In the suspension pivots of a delivery robot, a fixed journal carries two bronze bushes of 14.04 mm bore, each 14 mm long, that swing a few degrees all day in grit and rain. It stands between the inner faces of a steel fork, 113.16 mm apart, and an M10 bolt through it draws the fork tight with about 25 kN, so that the journal cannot turn. One bush carries 1,540 N at rest and three times that in a pothole; each robot has six such journals and two more of the same length that hold damper eyes, which makes 1,200 a year.

Two loads settle this sleeve: the bolt squeezes it endwise, and the bushes wear it. The M10 bolt wants a bore of 10.29 mm and the bushes an outside of 13.97 mm, which leaves only 70 mm² of steel. At 25 kN that is 356 MPa, and 436 MPa at the chamfered ends, so a mild steel tube would shorten and the joint would go slack. I use 42CrMo4, hardened.

Hardening also serves the surface. At 4,600 N a bush presses with 4,600/(14 × 14) = 23 MPa, and any grit then wears the bronze rather than the journal. Grinding to 13.97 mm leaves 0.07 mm of running clearance.

The stock is tube of 14.29 mm, so little has to come off. It is faced to 113.16 mm, the fork's own gap, so that the fork clamps it without bending its cheeks. Chamfers of 0.3 mm at the outer edges let it slide through the bushes without scraping them.

CAD program (build123d, mm):

```python
"""Long inner sleeve."""

from functools import cache
from build123d import *

PLATE = 3.42
PIVOT_D = 14
LONG_GRIP = 120
LONG_SPAN = LONG_GRIP - 2 * PLATE
INNER_TUBE = 14.287
INNER_WALL = 2
INNER_PLAY = 0.03


def inner_sleeve(length):
    with BuildPart() as part:
        with BuildSketch():
            Circle((PIVOT_D - INNER_PLAY) / 2)
            Circle(INNER_TUBE / 2 - INNER_WALL, mode=Mode.SUBTRACT)
        extrude(amount=length / 2, both=True)
        chamfer(part.edges().filter_by(GeomType.CIRCLE).group_by(SortBy.RADIUS)[-1], 0.3)
    return part.part


@cache
def make_long_inner_sleeve():
    return inner_sleeve(LONG_SPAN)


result = make_long_inner_sleeve()
```
